An oil cooler with its fan, 12 kg, leans back over a tank. Two upright brackets, 274 mm apart, carry it.

Coordinates in mm: rearward from the tank's front wall, and up from the shelf's top.

- Below: a level shelf, reaching forward of the front wall.
- Behind: the tank's sloping front, through (6, 14) and (119, 170).
- In front: two crossbars, 25.4 mm wide, on which the cooler's mounts stand. The middles of their undersides are at (-147, 18) and (51, 301), and both lie flat on that line.
- The fan draws its air from the space between cooler and tank; the sides must let air in.
- Field shocks of 5 g.
- Outdoors; 120 a year.

The bracket has to join three given lines: shelf, sloping tank front and the leaning line of the crossbars. A single flat plate does that, with no bends. Its front edge leans 35° from upright and runs past both bars, so each has its full width to be welded on.

Shock load is small: 12 kg at 5 g is 590 N, or 295 N on each bracket. I use 4.76 mm S235, stiff enough upright and easy to weld to tank sheet. It stands on the shelf and along the slope, and these two welds at an angle brace it fore and aft.

A solid plate would close the sides of the space that the fan draws from. So a window of about 145 cm² is cut out, with 12 mm corners. It leaves a frame roughly 30 mm wide all round. Laser cutting makes window and outline together, and the same plate serves left and right.

The model, in FreeCAD:

```python
"""Cooler bracket. x runs rearward from the middle of the front wall's sheet, y up from the foot of that wall: the shelf's top is at y = 172."""

import math

import FreeCAD as App
import Part
from FreeCAD import Vector

T3 = 3.04
T5 = 4.76
T6 = 6.35
TANK_AT = Vector(0, -398.5, 827.5)
TANK_H = 348
TANK_LINE = [(0, 0), (0, 175), (125, TANK_H), (313, TANK_H), (372, 307), (372, 170), (202, 0)]
SHELF_Z = 172
COOLER_AT, COOLER_LEAN = Vector(0, -546, 1228.5), 35
COOLER = (416, 372, 95)
MOUNT_H = 20


def outline(corners):
    """A face through corners (x, y) or (x, y, radius)."""
    points = [Vector(c[0], c[1], 0) for c in corners]
    arcs, ends = [], []
    for i, (here, corner) in enumerate(zip(points, corners)):
        if len(corner) == 2:
            arcs.append([])
            ends.append((here, here))
            continue
        radius = corner[2]
        u = (points[i - 1] - here).normalize()
        v = (points[(i + 1) % len(points)] - here).normalize()
        half = u.getAngle(v) / 2
        start = here + u * (radius / math.tan(half))
        end = here + v * (radius / math.tan(half))
        middle = here + (u + v).normalize() * (radius / math.sin(half) - radius)
        arcs.append([Part.Arc(start, middle, end).toShape()])
        ends.append((start, end))
    edges = []
    for arc, a, b in zip(arcs, ends, ends[1:] + ends[:1]):
        edges += [*arc, Part.LineSegment(a[1], b[0]).toShape()]
    return Part.Face(Part.Wire(edges))


def at_height(line, z):
    """The first coordinate of a rising line at height z."""
    a, b = next(((a, b) for a, b in zip(line, line[1:]) if z <= b[1]), line[-2:])
    return a[0] + (b[0] - a[0]) * (z - a[1]) / (b[1] - a[1])


def inset(corners, by):
    """A clockwise outline moved inward."""
    points, moved = [Vector(x, y, 0) for x, y in corners], []
    for before, here, after in zip([points[-1], *points], points, [*points[1:], points[0]]):
        u, v = (here - before).normalize(), (after - here).normalize()
        p = here + Vector(u.y + v.y, -u.x - v.x, 0) * (by / (1 + u.dot(v)))
        moved.append((p.x, p.y))
    return moved


def seat(along):
    """The point (x, y) under the cooler's mounts, at a distance along the core from its middle."""
    p = COOLER_PLACE.multVec(Vector(0, along, -COOLER[2] - MOUNT_H - T6)) - TANK_AT
    return p.y, p.z


def slope(z):
    """The point on the outside of the tank's sloping wall at height z."""
    return at_height(TANK_OUTSIDE[1:3], z), z


TANK_OUTSIDE = inset(TANK_LINE, -T3 / 2)
COOLER_PLACE = App.Placement(COOLER_AT, App.Rotation(Vector(1, 0, 0), 90 - COOLER_LEAN))  # on the front face of the core, z toward the fan

low, high = seat(-COOLER[1] / 2), seat(COOLER[1] / 2 + 4)
plate = outline([(low[0], SHELF_Z), (-10, SHELF_Z), slope(SHELF_Z + 14), slope(TANK_H - 6), (high[0] + 16, high[1] - 12, 6), high, low])
bracket = plate.translated(Vector(0, 0, -T5 / 2)).extrude(Vector(0, 0, T5))
window = outline([(-100, 200, 12), (-22, 200, 12), (84, 345, 12), (52, 420, 12)])  # lets the air in
bracket = bracket.cut(window.translated(Vector(0, 0, -T5)).extrude(Vector(0, 0, 2 * T5)))

result = bracket
Part.show(result)
```
